Sliding catch inside the lid of a drone's cargo pod. It moves along x; heights are from the ground, x from the pod's centre.

- Holds under the pod's rim: edge at x 141, underside at z 654.5. The lid must snap shut when pushed down.
- Guides in the lid are 24.6 apart, from x 112 to 121.5; the slideway is 5.9 high, from z 661.6. The guides' inner ends stop outward travel.
- A finger bar at x 146 pushes it inward by 4 mm and is fixed to it after fitting.
- Return spring: 4.8 outside, 16 long when fitted, seated at x 102.
- The slide passes through a wall at x 139.5. A foam seal, 32 x 13.3 and 4 thick, must be pressed to 2.7 on that wall's inner face.
- Pull on the hook: about 20 N from the gasket, 60 N in a jolt.
- 40 a year.

Hook, slide, spring pocket and seal plate in one small piece make it a job for sintered PA12. It is built on its side, so the hook's outline lies within the layers and does not peel under load.

The slide is 24 mm wide and 5.3 mm thick. A 30 mm wide heel stops against the guides. A slot 5.4 mm wide runs from the heel's end to x 118, where the spring pushes.

The hook reaches 2.5 mm under the rim with 0.1 mm of clearance. The 4 mm stroke therefore frees it with 1.5 mm to spare. Its lower face slopes, so pushing the lid down drives the catch back by itself. The neck is 20 x 5.5 mm; 60 N about 8 mm out gives 490 / 101 = 5 MPa.

A 3 mm plate carries the seal, with its face at x 136.8, which leaves the foam 2.7 mm. A tenon 16 x 2.8 mm on the outer end is glued into the finger bar.

The model, in FreeCAD:

```python
"""Lid catch. A slide in the lid: its hook reaches under the pod's rim, and its plate presses the seal on the wall that the slide passes through."""

import FreeCAD as App
import Part
from FreeCAD import Vector

OPENING = (141, 158)
LAND_Z = 656.5
LAND_T = 2
CATCH_Z, CATCH_W, CATCH_STROKE, CATCH_HEEL = (661.9, 667.2), 24, 4, 106
BUTTON_X = (146, 150.5)
TENON = (2.8, 16, 2.8)
DAM_X = (139.5, 141.6)
SEAL_SIZE = (32, 13.3)
SEAL_FITTED = 2.7
SPRING_D = 4.8
SPRING_FITTED = 16


def block(x, y, z):
    """A box between three pairs of limits."""
    return Part.makeBox(x[1] - x[0], y[1] - y[0], z[1] - z[0], Vector(x[0], y[0], z[0]))


def across(width, middle=0):
    return middle - width / 2, middle + width / 2


SPRING_SEAT, SPRING_Z, SEAL_X = CATCH_HEEL - CATCH_STROKE, sum(CATCH_Z) / 2, DAM_X[0] - SEAL_FITTED

lip, under = OPENING[0], LAND_Z - LAND_T - 0.1
slide = block((CATCH_HEEL, BUTTON_X[0]), across(CATCH_W), CATCH_Z)
heel = block((CATCH_HEEL, CATCH_HEEL + 6), across(CATCH_W + 6), CATCH_Z)
tenon = block((BUTTON_X[0], BUTTON_X[0] + TENON[0]), across(TENON[1]), across(TENON[2], SPRING_Z))
plate = block((SEAL_X - 3, SEAL_X), across(SEAL_SIZE[0]), across(SEAL_SIZE[1], SPRING_Z))

hook_y = across(CATCH_W - 4)
profile = [(SEAL_X - 5.5, CATCH_Z[0]), (SEAL_X - 5.5, under - 7), (lip - 1.5, under - 7), (lip + 2.5, under - 1), (lip + 2.5, under),
           (SEAL_X, under), (SEAL_X, CATCH_Z[0])]
points = [Vector(x, hook_y[0], z) for x, z in profile]
hook = Part.Face(Part.makePolygon(points + points[:1])).extrude(Vector(0, hook_y[1] - hook_y[0], 0))

catch = slide.multiFuse([heel, tenon, plate, hook]).removeSplitter()
catch = catch.cut(block((CATCH_HEEL, SPRING_SEAT + SPRING_FITTED), across(SPRING_D + 0.6), CATCH_Z))

result = catch.removeSplitter()
Part.show(result)
```
